This fairing closes the forward end of a flooded underwater motor, in water moving at up to 4 m/s; two are needed a year, and it must come off for access to the shaft. On the motor's axis, forward from the hub's after face, the hub ends in a 41 mm rim at 14 mm round a recess 35 mm across, whose floor at 11.5 mm has two M3 threads 13.5 mm to either side. A shaft collar 12 mm across turns inside up to 20.1 mm, the shaft ends at 21 mm, a 6 mm rubber lead comes out of the floor 10.5 mm above the axis and must leave upward, and a fixed fin begins at 75 mm.

The cone must guide water round the hub, clear a turning collar and let a lead out sideways. Printing PA12 gives the hollow, the slot and the deep screw holes in one piece without a tool.

A 34.6 mm spigot centres it in the 35 mm recess and seats on the floor, which leaves 0.2 mm at the rim so that only one face bears. Outside, it runs on at 41 mm and closes in a half ellipse at 51 mm, 24 mm short of the fin.

The cavity is 18 mm across, 3 mm clear of the collar all round. A slot 7 mm wide lets the 6 mm lead turn upward; it is open at the back, so the cone slides on over a lead already in place. Two M3 cap screws sit in 6.2 mm wells with 8 mm of nylon under their heads.

The part in FreeCAD (millimetres):

```python
"""Nose cone."""

import math

import FreeCAD as App
import Part
from FreeCAD import Vector

SIDES = (1, -1)  # port, starboard
CLEAR = {2: 2.4, 3: 3.4, 4: 4.5, 5: 5.5, 6: 6.6}  # clearance holes for screws
POD_D = 41
POD_RECESS = 35
POD_NOSE = 51
HUB_FORE = 14
WEB_FORE = 11.5
PRINT_PLAY = 0.2
COLLAR_D = 12
NOSE_SCREW_R = 13.5
NOSE_SCREW_Z = 19.5
THRUSTER_LEAD = 6
NOSE_HOLES = [Vector(side * NOSE_SCREW_R, 0, WEB_FORE) for side in SIDES]

spigot, seam, shoulder = POD_RECESS / 2 - PRINT_PLAY, HUB_FORE + PRINT_PLAY, HUB_FORE + 8
room = COLLAR_D / 2 + 3

outline = Part.makePolygon([Vector(x, 0, z) for x, z in (
    (0, POD_NOSE),
    (0, POD_NOSE - 7),
    (room, POD_NOSE - 14),
    (room, WEB_FORE),
    (spigot - 0.5, WEB_FORE),
    (spigot, WEB_FORE + 0.5),
    (spigot, seam),
    (POD_D / 2, seam),
    (POD_D / 2, shoulder),
)])
ellipse = Part.Ellipse(Vector(0, 0, POD_NOSE), Vector(POD_D / 2, 0, shoulder), Vector(0, 0, shoulder))
nose = ellipse.toShape(0, math.pi / 2)
profile = Part.Face(Part.Wire(outline.Edges + [nose]))
cone = profile.revolve(Vector(0, 0, 0), Vector(0, 0, 1), 360)

for hole in NOSE_HOLES:
    cone = cone.cut(Part.makeCylinder(CLEAR[3] / 2, POD_NOSE, hole))
    cone = cone.cut(Part.makeCylinder(3.1, POD_NOSE, hole + Vector(0, 0, NOSE_SCREW_Z - WEB_FORE)))

# the lead leaves upward
r = (THRUSTER_LEAD + 1) / 2
low, high = shoulder - 2 - 13 + r, shoulder - 2 + 13 - r
slot = Part.Wire([
    Part.LineSegment(Vector(r, 0, low), Vector(r, 0, high)).toShape(),
    Part.Arc(Vector(r, 0, high), Vector(0, 0, high + r), Vector(-r, 0, high)).toShape(),
    Part.LineSegment(Vector(-r, 0, high), Vector(-r, 0, low)).toShape(),
    Part.Arc(Vector(-r, 0, low), Vector(0, 0, low - r), Vector(r, 0, low)).toShape(),
])
cone = cone.cut(Part.Face(slot).extrude(Vector(0, POD_D, 0)))

result = cone
Part.show(result)
```
